A 0.92 kg battery slides into its carrier inside an ROV and plugs itself in. Something removable must keep it there until the next change on deck.

Datum: the carrier's end face, with the origin at the middle of the battery's end.

- Two M3 threads in that face, at x = ±40 mm.
- The battery's end, 68 × 45 mm, lies 2 mm inside the face. A foam strip, 60 × 15 mm and 3 mm thick when free, fills the space and needs a flat backing.
- Load: a knock of 8 g along the battery, so 0.92 × 78 = 72 N, spread over the foam.
- Room: within 64 mm of the housing's axis, which runs 33 mm above the origin; 3 mm beyond the face, or 6 mm where it lies within 59 mm of that axis.
- Dry air; taken off with cold hands at every battery change.
- 150 a year.

A flat bar across the opening does the job: two screws out, and the battery is free. It is laser-cut from 5052 sheet and tumbled, so that no sharp edge meets fingers or the battery's wrap.

The bar is 90 × 24 × 2 mm. Under 72 N, spread over the 60 mm of foam, the bending moment in the middle is 36 × (40 - 15) = 900 N mm. The section has 24 × 2² / 6 = 16 mm³, so the stress is 56 MPa, under a third of the sheet's yield.

At 24 mm the bar backs the whole 15 mm foam strip, which is squeezed from 3 to 2 mm and keeps the battery from rattling. The ends are full rounds. Square corners would lie 63.6 mm from the housing's axis, with only 0.4 mm to spare; rounded, the bar stays within 59 mm. The two holes are 3.4 mm.

CAD program (OpenSCAD, mm):

```openscad
// Battery gate.

$fn = 96;

eps = 0.01;

CLEAR_3 = 3.4;  // clearance hole for M3
SIDES = [1, -1];  // port, starboard
GATE = [90, 24, 2];
GATE_SCREWS = [for (s = SIDES) s * 40];


// Upright cylinders from z0 to z1.
module drum(d, z0, z1, at = [[0, 0]]) {
    for (p = at)
        translate([p[0], p[1], z0])
            cylinder(d = d, h = z1 - z0);
}

// Slot with round ends, centred, of overall length and width.
module slot_overall(length, width) {
    hull()
        for (s = SIDES)
            translate([s * (length - width) / 2, 0])
                circle(d = width);
}

module gate() {
    difference() {
        linear_extrude(height = GATE[2])
            slot_overall(GATE[0], GATE[1]);
        drum(CLEAR_3, -eps, GATE[2] + eps, [for (x = GATE_SCREWS) [x, 0]]);
    }
}

gate();
```
